Two thin sensor sheaths have to hang from the end of a probe in a gas pipe, and this piece closes the probe round them. Datum: its lower face, towards the gas.

The sheaths are 316L tubes, 3 mm outside and 2 mm inside, side by side at 5.5 mm centres. Their upper ends sit 5 mm above the datum. Sensing elements 1.8 mm across are slid down into them from above after welding, so the way in must be easy to find.

The probe's own tube, 316L, 14 x 1 mm, has its lower end 5 mm above the datum. A guard tube of the same section comes up from below and ends 2 mm above it.

All joints are permanent; sheaths and probe tube must be gas-tight at 24 bar and up to 220 °C. Up to 10 mm of height is free. We build 2,000 probes a year.

All four tubes are 316L, so the plug is too, and every joint can be welded. It is a small round part with two off-centre holes: turned from bar, then drilled.

A 14 mm collar, 3 mm high, stands between the two large tubes and finishes flush with them. Above and below it, spigots of 11.8 x 2 mm enter their 12 mm bores, so the tubes line up before welding. Total height is 7 mm.

Each sheath sits in a 3.1 mm socket, 5 mm deep. That holds it straight and stops it at the right depth. Between the sockets 2.4 mm of metal remains, and 1.6 mm outside them.

Above each socket a 2 mm hole continues the sheath's bore, so an element meets no step. Its mouth is countersunk to 3.6 mm to lead the element in. Pressure pushes the plug against the probe tube with only 2.4 x 154 = 370 N.

CAD program (FreeCAD, mm):

```python
"""Tip plug."""

import FreeCAD as App
import Part
from FreeCAD import Vector

ROD_D, ROD_WALL = 14, 1
PLUG_SPIGOT = 2
PLUG_COLLAR = 3
SHEATH_D = 3
SHEATH_WALL = 0.5
SHEATH_HOLE = 3.1
SHEATH_Y = 2.75
SHEATH_SOCKET, FUNNEL_D = 5, 3.6
PLUG_L = 2 * PLUG_SPIGOT + PLUG_COLLAR
SHEATH_BORE = SHEATH_D - 2 * SHEATH_WALL
PLUG_R = ROD_D / 2 - ROD_WALL - 0.1

plug = Part.makeCylinder(PLUG_R, PLUG_L)
collar = Part.makeCylinder(ROD_D / 2, PLUG_COLLAR, Vector(0, 0, PLUG_SPIGOT))
p = plug.fuse(collar).removeSplitter()

funnel_depth = (FUNNEL_D - SHEATH_BORE) / 2  # 90 degree funnel
for y in (-SHEATH_Y, SHEATH_Y):
    p = p.cut(Part.makeCylinder(SHEATH_HOLE / 2, SHEATH_SOCKET, Vector(0, y, 0)))
    p = p.cut(Part.makeCylinder(SHEATH_BORE / 2, PLUG_L, Vector(0, y, 0)))
    # leads the element in
    p = p.cut(Part.makeCone(SHEATH_BORE / 2, FUNNEL_D / 2, funnel_depth,
                            Vector(0, y, PLUG_L - funnel_depth)))

result = p
Part.show(result)
```
